- Floor on which a six-axis robot stands, inside a steel drum of 924 mm bore. Datum: the drum's axis; the robot's seat is 320 mm above the floor.
- Robot foot, centred on (-130, 0), within x -375 to 250 and y ±230. From its centre: M20 screws at (±215, ±160) and (±155, ±198). From the drum's axis: dowels of 12 mm at (-330, -205) and (70, 205).
- Peak moments from the robot: 7.8 kN m tilting, 4.9 about its axis.
- Two upright ribs, 10 thick, carry the deck from below at y = ±110.
- A flat ring of 826 mm bore is welded onto the drum's top edge, 150 mm above the robot's seat.
- A 32 mm conduit rises at (330, -170); its fitting has M5 screws 32 either side along Y.
- Air monitor at (215, -280): M5 screws at x ±51, 4.7 mm pegs at (±26, +20) from there.
- Earth screw M6 at (400, -80).
- 60 a year.

Tilting loads a foot screw most when the robot leans over a corner: 7,800 x √((0.215 / 0.281)² + (0.16 / 0.259)²) = 7.7 kN, which is little for an M20. Thread depth and flatness matter more. I take 25 mm S235 plate, laser-cut to 923.6 mm so that the drum closes round it with 0.2 mm a side.

Welding to drum and ribs will pull the plate out of flat. The robot's seat is therefore milled after these welds, 1 mm deep over 637 x 468 mm, and lands at 320. The 24 mm left gives the M20 threads 1.2 diameters. They are tapped right through, so no nuts are needed under the deck. Two of the seat's corners reach 434 mm from the drum's axis, 21 mm in under the ring on the drum, where a cutter cannot come down to them. So the seat must be milled before that ring is welded on, and gauged for flatness again afterwards.

The two dowel holes are reamed in that same face, 17 mm deep, and place the robot. The conduit gets a hole of 34. The small threads for its fitting, the monitor and the earth lug stay in the unmilled surface, where height does not matter.

CAD program (CadQuery, mm):

```python
"""Deck."""

import cadquery as cq

ROBOT_AT, DECK_TOP = -130, 320  # the robot's place along X from the drum's axis, and its seat's height above the floor
PITCH = {3: 0.5, 4: 0.7, 5: 0.8, 6: 1, 8: 1.25, 10: 1.5, 12: 1.75, 16: 2, 20: 2.5}
TAP_DRILL = {3: 2.5, 4: 3.3, 5: 4.2, 6: 5, 8: 6.8, 10: 8.5, 12: 10.2, 16: 14, 20: 17.5}


def corners(du, dv, at=(0, 0)):
    return [(at[0] + u * du, at[1] + v * dv) for u, v in ((-1, -1), (1, -1), (1, 1), (-1, 1))]


def tapped(body, spots, size, depth):
    """Blind tapped holes from the body's workplane; depth is the thread's."""
    body = body.pushPoints(spots).hole(size, depth)
    return body.pushPoints(spots).hole(TAP_DRILL[size], depth + 3 * PITCH[size])


CONDUIT_HOLE = 34
HOLDER_SCREWS = [(0, -32), (0, 32)]
PEG = (5, 6)
MONITOR_SCREWS = [(-51, 0), (51, 0)]
MONITOR_PEGS = [(-26, 20), (26, 20)]
FOOT_SPOTS = corners(215, 160) + corners(155, 198)
FOOT_SIDE = [(-245, -230), (-122, -230), (-92, -204), (92, -204), (122, -230), (245, -230)]
BOX_BACK = -380
FOOT_DOWEL, FOOT_DOWELS = (12, 30), [(200, 205), (-200, -205)]


def around(spots, pattern):
    return [(u + du, v + dv) for u, v in spots for du, dv in pattern]


FRAME_R = 470
FRAME_WALL = 8
DECK_THICK = 25
DECK_SPOTS = [(ROBOT_AT - x, -y) for x, y in FOOT_SPOTS]
DECK_HOLE = (330, -170)
SKIM = 1  # milled off under the robot's foot, after the deck is welded to drum and ribs
DECK_LEVELS, DECK_GAP = (DECK_TOP + SKIM - DECK_THICK, DECK_TOP + SKIM), 0.4
DECK_DOWELS = [(ROBOT_AT - x, -y) for x, y in FOOT_DOWELS]
DECK_EARTH = (400, -80)
MONITOR_AT = (215, -280)  # the purge monitor stands on the deck, beside the robot's connector box

deck = (
    cq.Workplane("XY", origin=(0, 0, DECK_LEVELS[0]))
    .circle(FRAME_R - FRAME_WALL - DECK_GAP / 2)
    .extrude(DECK_THICK)
)

# A flat machined face under the robot's foot
x0, x1 = ROBOT_AT - FOOT_SIDE[-1][0] - 4, ROBOT_AT - BOX_BACK + 8
y0, y1 = FOOT_SIDE[0][1] - 4, 4 - FOOT_SIDE[0][1]
deck_pad = (
    cq.Workplane("XY", origin=(x0, y0, DECK_TOP))
    .box(x1 - x0, y1 - y0, SKIM + 1, centered=False)
    .edges("|Z")
    .fillet(30)
)
deck = deck.cut(deck_pad)

# The foot's dowels, each half in the deck
deck = (
    deck.copyWorkplane(cq.Workplane("XY", origin=(0, 0, DECK_TOP)))
    .pushPoints(DECK_DOWELS)
    .hole(FOOT_DOWEL[0], FOOT_DOWEL[1] / 2 + 2)
)

# Through holes: conduit, the foot's M20 threads, the monitor's pegs
deck = (
    deck.copyWorkplane(cq.Workplane("XY", origin=(0, 0, DECK_LEVELS[1])))
    .pushPoints([DECK_HOLE])
    .hole(CONDUIT_HOLE)
    .pushPoints(DECK_SPOTS)
    .hole(20)
    .pushPoints(around([MONITOR_AT], MONITOR_PEGS))
    .hole(PEG[0])
)

# Blind threads
deck = tapped(deck, around([DECK_HOLE], HOLDER_SCREWS), 5, 11)
deck = tapped(deck, [DECK_EARTH], 6, 12)
deck = tapped(deck, around([MONITOR_AT], MONITOR_SCREWS), 5, 11)

result = deck
```
